Background: the third wheel of a small drawing robot trails behind the driven pair and swivels freely. If it resists swivelling, it pulls the pen off its line.

Requirements:
- 20 mm in diameter, on a fixed 2 mm steel pin.
- The fork's arms are 11 mm apart at the pin, and close to 9.7 mm at its crown, 10.8 mm above the pin.
- It rolls and swivels on paper under about 1 N.
- It bears 23 N when a hand leans on the robot.
- No lubrication; paper dust.
- 1,500 a year.

A flat, soft tread would scrub across the paper whenever the fork swivels. This wheel is hard, and its tread is crowned: 20 mm across in the middle and 19.2 mm at the edges, 6 mm apart. It touches near one point and turns on it.

Acetal runs dry on steel, so wheel and bearing are one piece. The bore is 2.1 mm for the 2 mm pin.

Both sides are domed out to a hub 10.4 mm wide, which leaves 0.3 mm to each arm at the pin and keeps the wheel from leaning. The long bore also spreads the load: 23 N / (2 × 10.4 mm²) = 1.1 MPa. Turning from bar makes the crown and the bore run true to each other.

The part in build123d (millimetres):

```python
"""Castor wheel."""

from build123d import *

WHEEL_D = 20
TYRE_W = 6
TYRE_LIP = 0.4
DOME_D = 16
DOME_H = 2.2
CASTOR_CROWN = 0.4
PIN_FREE = 2.1
UP = Align.CENTER, Align.CENTER, Align.MIN
CUT = Mode.SUBTRACT


def peg(d, start, end, on=Plane.XY, at=((0, 0),), mode=Mode.ADD):
    """Cylinders along a plane's normal, from start to end."""
    with Locations(*[on.location * Pos(x, y, start) for x, y in at]):
        Cylinder(d / 2, end - start, align=UP, mode=mode)


def dome(side, height, flat_d, sunk=TYRE_LIP):
    """Rim, middle and top of a wheel's domed side, as (radius, height)."""
    rim, top = (DOME_D / 2, side * (TYRE_W / 2 - sunk)), (flat_d / 2, side * (TYRE_W / 2 + height))
    return rim, ((rim[0] + top[0]) / 2 + 0.25, (rim[1] + top[1]) / 2 + side * 0.45), top


CASTOR_DOMES = [dome(side, DOME_H, 5, 0) for side in (-1, 1)]


def wheel_blank(inner, outer, radius, crown=0.0):
    """Two domed sides and the band between them."""
    edges = [(radius - crown, side[0][1]) for side in (inner, outer)]
    with BuildPart() as wheel:
        with BuildSketch(Plane.XZ):
            with BuildLine():
                for side, edge in zip((inner, outer), edges):
                    ThreePointArc(*side)
                    Line(side[0], edge)
                ThreePointArc(edges[0], (radius, 0), edges[1]) if crown else Line(*edges)
                Polyline(inner[2], (0, inner[2][1]), (0, outer[2][1]), outer[2])
            make_face()
        revolve(axis=Axis.Z)
    return wheel.part


with BuildPart() as wheel:
    add(wheel_blank(*CASTOR_DOMES, WHEEL_D / 2, CASTOR_CROWN))
    peg(PIN_FREE, -TYRE_W, TYRE_W, mode=CUT)

result = wheel.part
```
